- Body of the tool-turning cartridge on a welding robot's wrist. Distances are forward from the wrist's mounting face.
- Wrist: four M5 threads, 31 mm to each side, 43 mm below and 37 mm above the axis; two 4 mm pins, 18 mm to each side and 38 mm above.
- Motor behind the face: 50 mm pilot, 3 mm long, four M5 on a 70 mm circle.
- Strain-wave ring: 60 mm across, seated at 14 mm, twelve M3 screws on a 54 mm circle.
- Output bearing at 44 mm: 77 mm across with a 60 mm spigot, eight M3 screws on a 70 mm circle.
- Ring and bearing must share one axis.
- It swings between cheeks 79 mm apart.
- Zero mark: the tool flange has a notch for a 3 mm gauge blade, straight below the axis at zero; the body's front rim needs its partner.
- 33 N m peak, 6 kg tool load. Greased inside, spatter outside, 0 to 45 °C ambient.
- 2,000 a year.

The gear ring and the bearing's spigot are both 60 mm, so one bore of 60.04 mm, cut in a single pass, takes both and keeps them on one axis. Aluminium would grow away from these steel parts: 60 mm × 11 millionths × 50 °C is 0.03 mm, nearly as much again as the play. Ductile iron grows about as steel does, and it holds small M3 threads well.

It is sand-cast on a core that leaves the bore open. The body is 87 mm round, with flats milled to 77 mm, so it passes the cheeks with 1 mm on each side. At the flats 8.5 mm of wall is left beside the bore.

A 15 mm plate at the back takes the four wrist screws from the front, so the whole cartridge comes off forward. The motor screws on from behind. Two M5 grease ports face up and down, where no cheek covers them. The piece is tumbled and blackened.

The part in CadQuery (millimetres):

```python
"""J6 adapter, the cartridge's body.

x runs to the right, y forward and z up. y = 0 is the axis on which the wrist swings; the wrist's mounting face is at y = 32.
"""

import math
import cadquery as cq

DRAFT = 1.5
LEAD_IN = 0.5
SLIP = 0.04
PITCH = {3: 0.5, 5: 0.8}
CLEAR = {5: 5.5}
NOTCH = 3
DRILL_POINT = 140
FORK = 39.5
WRIST_HALF = 38
ADAPTER_HALF, ADAPTER_BACK, ADAPTER_PLATE, ADAPTER_FRONT, SPLINE_SEAT = FORK - 1, 32, 47, 76, 46
J6_PORT = (0, 62)
CARTRIDGE_BOLTS = [(x, z) for x in (-31, 31) for z in (-43, 37)]
CARTRIDGE_DOWELS = [(-18, 38), (18, 38)]
MOTOR_PILOT, MOTOR_PCD = 50, 70


def forward(y, z=0):
    """A workplane that faces forward; its x runs to the left and its y up."""
    return cq.Workplane(cq.Plane((0, y, z), (-1, 0, 0), (0, 1, 0)))


def blind_hole(d, depth, drill, drilled):
    """The space of a blind hole down from z = 0; it ends in its drill's point."""
    r, core = d / 2, drill / 2
    cone = core / math.tan(math.radians(DRILL_POINT / 2))
    return (
        cq.Workplane("XZ")
        .polyline([(0, 0), (r, 0), (r, -depth), (core, -depth), (core, -drilled), (0, -drilled - cone)])
        .close()
        .revolve(360, (0, 0), (0, 1))
        .val()
    )


# casting
back = ADAPTER_BACK - 1.5
plate = cq.Sketch().rect(2 * WRIST_HALF, 94).vertices().fillet(6)
casting = (
    forward(back)
    .circle(87 / 2)
    .extrude(ADAPTER_FRONT + 1.5 - back, taper=1)
    .union(forward(back, -3).placeSketch(plate).extrude(ADAPTER_PLATE + 1.5 - back, taper=DRAFT))
)

# motor face, bearing face and the flats, which pass between the fork's cheeks
milled = cq.Workplane("XY").box(2 * ADAPTER_HALF, ADAPTER_FRONT - ADAPTER_BACK, 120).translate(
    (0, (ADAPTER_BACK + ADAPTER_FRONT) / 2, 0)
)

# motor seat, cored bore and circular spline seat; a seat has a lead-in
motor_r, spline_r = (MOTOR_PILOT + SLIP) / 2, (60 + SLIP) / 2
motor_seat = ADAPTER_BACK + 3.2
slope = math.tan(math.radians(DRAFT))
bore = (
    cq.Workplane("XY")
    .polyline([
        (0, ADAPTER_BACK),
        (motor_r + LEAD_IN, ADAPTER_BACK),
        (motor_r, ADAPTER_BACK + LEAD_IN),
        (motor_r, motor_seat),
        (45 / 2 - (SPLINE_SEAT + 3 - motor_seat) * slope, motor_seat),
        (45 / 2 - 3 * slope, SPLINE_SEAT),
        (spline_r, SPLINE_SEAT),
        (spline_r, ADAPTER_FRONT - LEAD_IN),
        (spline_r + LEAD_IN, ADAPTER_FRONT),
        (0, ADAPTER_FRONT),
    ])
    .close()
    .revolve(360, (0, 0), (0, 1))
)

# grease ports
ports = cq.Workplane("XY", origin=(*J6_PORT, 0)).circle(5 / 2).extrude(50, both=True)

adapter = casting.intersect(milled).cut(bore).cut(ports)

# cartridge screws, bearing screws and witness notch
bearing_screw = blind_hole(3, 9, 2.5, 9 + 2 * PITCH[3])
front_face = forward(ADAPTER_FRONT)
adapter = (
    adapter.copyWorkplane(front_face)
    .pushPoints(CARTRIDGE_BOLTS)
    .cboreHole(CLEAR[5], 10, ADAPTER_FRONT - ADAPTER_PLATE)
    .copyWorkplane(front_face)
    .polarArray(70 / 2, 22.5, 360, 8)
    .cutEach(lambda at: bearing_screw.moved(at), True)
    .copyWorkplane(front_face)
    .pushPoints([(0, -43.5)])
    .slot2D(5 + NOTCH, NOTCH, 90)
    .cutBlind(-3)
)

# spline screws with their spot faces, motor screws and dowels
motor_screw = blind_hole(5, 8.5, 4.2, 8.5 + 2 * PITCH[5])
dowel = blind_hole(4, 6, 3.8, 7)
motor_face = cq.Workplane("XZ", origin=(0, ADAPTER_BACK, 0))
result = (
    adapter.copyWorkplane(motor_face)
    .polarArray(54 / 2, 15, 360, 12)
    .cboreHole(3, 5, 3.4)
    .copyWorkplane(motor_face)
    .polarArray(MOTOR_PCD / 2, -45, 360, 4)
    .cutEach(lambda at: motor_screw.moved(at), True)
    .copyWorkplane(motor_face)
    .pushPoints(CARTRIDGE_DOWELS)
    .cutEach(lambda at: dowel.moved(at), True)
)
```
